On a robot's vacuum gripper, hoses run between an upper plate of 316 × 236 × 10 mm and a suction box whose top lies 95 mm below the upper plate's top face. This part guards the hoses at the front end from cartons and strapping; 1,000 a year. From the plate's centre, its front edge is at x = 158 and its sides at y = ±118. M4 threads enter both sides at x = −12 and 120, at half the plate's thickness. A valve block under one side, at x = −126 to −54, must stay within reach. The gripper's weight comes off the payload, and the shop's press brake can't fold long legs close together.

The hoses need cover on three sides, and the valves need the fourth open, so the guard is a U that slides on from the front and wraps the plate's edges. It is 237 mm wide inside, 1 mm more than the plate. At just the plate's width it would bind there: some 0.08 mm of powder on each leg would make it about 0.16 mm too tight, before any error in the bends. The extra 1 mm takes up the powder and leaves 0.84 mm for the bends; the screws then draw the legs in.

It is 94 mm high. Its top is level with the plate's top face, and its lower edge stops 1 mm above the suction box, so it closes the gap but carries no load. The legs run back to x = −30. That leaves the valve block free, and keeps them at 188 mm inside against 237 mm between them, so that the first leg clears the ram while the second is folded.

I take 3 mm 5052-H32. It bends to a 3 mm inside radius without cracking, and weighs a third of steel. Two bends make the whole shape from one laser-cut strip. Four holes of 4.5 mm, 5 mm below the top edge, meet the threads in the plate's sides. Tumbled edges and powder coating finish it.

CAD program (CadQuery, mm):

```python
"""Gripper hood."""

import cadquery as cq

CLEAR = {3: 3.4, 4: 4.5, 5: 5.5, 6: 6.6, 8: 9, 10: 11, 12: 13.5, 16: 17.5, 24: 28}
DECK_L, DECK_W, DECK_T = 316, 236, 10
POST_L = 85
HOOD_T = 3
HOOD_GAP = 128  # the legs must clear the ram of the press brake
HOOD_PLAY = 1  # over the plate's width, for the powder and the bends' error; the screws draw the legs in

HOOD_SCREW_X = (-12, 120)
HOOD_BEND = 3
HOOD_H = DECK_T + POST_L - 1

x0, x1, y, t, r = HOOD_GAP - DECK_L / 2, DECK_L / 2, (DECK_W + HOOD_PLAY) / 2, HOOD_T, HOOD_BEND

inside = (
    cq.Workplane("XY", origin=(x0, 0, -HOOD_H))
    .box(x1 - x0, 2 * y, HOOD_H, centered=(False, True, False))
    .edges("|Z and >X")
    .fillet(r)
)
screws = (
    cq.Workplane("XZ")
    .pushPoints([(x, -DECK_T / 2) for x in HOOD_SCREW_X])
    .circle(CLEAR[4] / 2)
    .extrude(DECK_W, both=True)
)
hood = (
    cq.Workplane("XY", origin=(x0, 0, -HOOD_H))
    .box(x1 + t - x0, 2 * (y + t), HOOD_H, centered=(False, True, False))
    .edges("|Z and >X")
    .fillet(r + t)
    .cut(inside)
    .cut(screws)
)

result = hood
```
